We need the core of a 2 m conveyor screw. It carries welded flights with a 60.4 mm bore and turns at 60 rpm in grain or sand.

Measure from the end at the middle bearing. A steel bush, 50 mm outside and 140 long, is pressed into each end, flush with it, and welded. The bushes hold 40 mm shafts, each pinned by two M12 bolts through 12.5 mm holes. These lie at 60 and 120 mm, and at 1,745 and 1,805 mm. The outer pair stands square to the inner pair. The outer bush ends at 1,865 mm.

Torque is 456 N m, and 1,000 at starting. The flights add 1.9 kN sideways, spread between bearings 2 m apart, and 2.2 times that at starting. Quantity: 240 a year.

Standard 60 x 6 tube in S235 slides into the flights with 0.2 mm a side and needs only sawing to 1,865 mm and work at its ends.

In the middle, 1.9 kN x 2,000 / 8 gives 475 N m of bending, or 38 N/mm² on 12,500 mm³. At starting it is about 84. Torsion is highest at the bolt holes, where the ends are bored out and 5 mm of wall remain: 456 N m averages about 22 N/mm² there, and 49 at starting.

Each end is bored to 50 mm, 140 deep, so that the bush sits true over its whole length. The mouth has a 3 mm bevel for a weld round the bush. Two opposite 14 mm holes, 90 mm in, take plug welds that hold it further along. They lie between the bolt holes and a quarter turn from them. Near the middle bearing a flight covers one of them, so the bushes are welded in, and the welds ground flush with the pipe, before the flights slide on.

The bolt holes are drilled through pipe and bush together once the screw is welded, so they line up.

The model, in FreeCAD:

```python
"""Screw pipe. Z runs from the end at the middle bearing. Each end is bored for a bush, and bevelled and drilled for its welds."""

import FreeCAD as App
import Part
from FreeCAD import Vector

PIPE_D, PIPE_WALL, PIPE_L = 60, 6, 1865
BUSH_SEAT_D, BUSH_L = 50, 140  # bored H8 in each pipe end
WELD_BEVEL = 3  # on pipe and bush, a vee round the mouth
PLUG_WELD_D, PLUG_WELD_AT = 14, 90
CROSS_HOLE_D = 12.5
CROSS_HOLES = (60, 120)  # from each pipe end
OUTER_HOLES_TURN = 90  # the bolts at a pipe's outer end stand square to those at the middle bearing, clear of the flight

X, Y, Z = Vector(1, 0, 0), Vector(0, 1, 0), Vector(0, 0, 1)


def cross_drill(diameter, height, direction):
    """A drill through both walls of the pipe."""
    start = Vector(0, 0, height) - direction * PIPE_D
    return Part.makeCylinder(diameter / 2, 2 * PIPE_D, start, direction)


FLIP = App.Rotation(X, 180)
PIPE_MOUTHS = [
    App.Placement(),
    App.Placement(Vector(0, 0, PIPE_L), App.Rotation(Z, OUTER_HOLES_TURN) * FLIP),
]  # Z points into the pipe, X along the cross bolts

seat = BUSH_SEAT_D / 2
pipe = Part.makeCylinder(PIPE_D / 2, PIPE_L)
pipe = pipe.cut(Part.makeCylinder(PIPE_D / 2 - PIPE_WALL, PIPE_L))

tools = [
    Part.makeCylinder(seat, BUSH_L),
    Part.makeCone(seat + WELD_BEVEL, seat, WELD_BEVEL),
    cross_drill(PLUG_WELD_D, PLUG_WELD_AT, Y),
]
tools += [cross_drill(CROSS_HOLE_D, at, X) for at in CROSS_HOLES]

for mouth in PIPE_MOUTHS:
    for tool in tools:
        pipe = pipe.cut(tool.transformed(mouth.toMatrix()))

result = pipe
Part.show(result)
```
